This box holds the battery and main board of a wearable machine on the lower back. Datum: centre of its mounting face, y up, z away from the wearer.

It sits on a plate 170 mm wide, from y = −90 to 105. Four M4 screws come through the plate at x = ±65, y = ±55. Inside go:
- a battery, 112 × 68 × 22 mm, 310 g, with 8 mm above it for a foam pad
- a board, 104 × 72 mm, centred at y = 24, on 2.9 mm tapping screws at x = ±48, y = −8 and 56

Two M12 cable glands and a snap-in switch (19.2 × 12.9 mm cut-out) belong in the top end, an 8 mm charging jack in the side at x < 0. A flat lid closes it with M3 screws and is opened for service. Dry rooms; knocks against chairs. Three a year.

Three boxes a year with bosses, cradle and side openings suit PA12 printed in powder: no tool, and no draft needed.

The box is 150 × 180 mm, so it stays on the plate. Its depth is 32.5 mm: 2.5 floor, 22 battery, 8 pad. Walls are 2.5 mm.

A 2 mm rim, 9.5 mm high, holds the battery with 0.3 mm of play all round. Four 11 mm bosses take M4 brass inserts from the plate's side, and four 10 mm corner pillars take M3 inserts for the lid, because the lid is opened often. The board stands on 6.5 mm posts at z = 10 and is screwed straight into the plastic. Between board and top wall 27.5 mm stays free for plugs, glands and switch.

The two gland holes are 12.4 mm. At 12.0 mm, the size of the M12 thread itself, they would have no clearance, and printed holes tend to come out 0.1 to 0.3 mm small, so the glands might not go in. At 12.4 mm even a hole 0.3 mm small leaves 0.1 mm.

The model, in CadQuery:

```python
"""Back case."""

import cadquery as cq

CASE_WIDE = 150
CASE_LONG = 180
CASE_DEEP = 32.5
CASE_WALL = 2.5
CASE_BOLTS = [(x, y) for x in (-65, 65) for y in (-55, 55)]
CASE_POSTS = [(x, y) for x in (-68, 68) for y in (-83, 83)]
BATTERY = (112, 68, 22)
BATTERY_Y = -50
MAIN_Y = 24
MAIN_Z = 10
MAIN_SCREWS = [(x, y) for x in (-48, 48) for y in (-32, 32)]
MAIN_SOCKETS = {"bus": 30, "switch": -14, "stop": -30}  # along the top edge
ROCKER_X, CASE_PORT_Z, JACK_Y, JACK_D = 6, 16.5, -8, 8
STAND = (True, True, False)


def rod(d, z0, z1, at):
    return cq.Workplane("XY", origin=(0, 0, z0)).pushPoints(at).circle(d / 2).extrude(z1 - z0)


def block(x, y, z0, z1, at_y=0):
    return cq.Workplane("XY", origin=(0, at_y, z0)).box(x, y, z1 - z0, centered=STAND)


CASE_END = cq.Plane(origin=(0, CASE_LONG / 2, 0), xDir=(-1, 0, 0), normal=(0, 1, 0))
CASE_SIDE = cq.Plane(origin=(-CASE_WIDE / 2, JACK_Y, CASE_PORT_Z), xDir=(0, -1, 0), normal=(-1, 0, 0))

w, l, t = CASE_WIDE, CASE_LONG, CASE_WALL
main_posts = [(x, y + MAIN_Y) for x, y in MAIN_SCREWS]

p = (
    block(w, l, 0, CASE_DEEP).edges("|Z").fillet(8)
    .cut(block(w - 2 * t, l - 2 * t, t, CASE_DEEP).edges("|Z").fillet(8 - t))
    .union(rod(10, t, CASE_DEEP, CASE_POSTS))
    .cut(rod(4, CASE_DEEP - 7, CASE_DEEP, CASE_POSTS))
    .union(rod(11, t, 9, CASE_BOLTS))
    .cut(rod(5, 0, 9, CASE_BOLTS))
    .union(rod(6.5, t, MAIN_Z, main_posts))
    .cut(rod(2.3, 1.2, MAIN_Z, main_posts))
)

# cradle of the battery
p = p.union(block(BATTERY[0] + 4.6, BATTERY[1] + 4.6, t, 12, BATTERY_Y))
p = p.cut(block(BATTERY[0] + 0.6, BATTERY[1] + 0.6, t, 12, BATTERY_Y))

glands = [(-MAIN_SOCKETS[k], CASE_PORT_Z) for k in ("bus", "stop")]
p = p.cut(cq.Workplane(CASE_END).pushPoints(glands).circle(12.4 / 2).extrude(-t))  # clears the M12 glands, even if printed small
p = p.cut(cq.Workplane(CASE_END).center(-ROCKER_X, CASE_PORT_Z).rect(19.2, 12.9).extrude(-t))
p = p.cut(cq.Workplane(CASE_SIDE).circle((JACK_D + 0.3) / 2).extrude(-t))

result = p
```
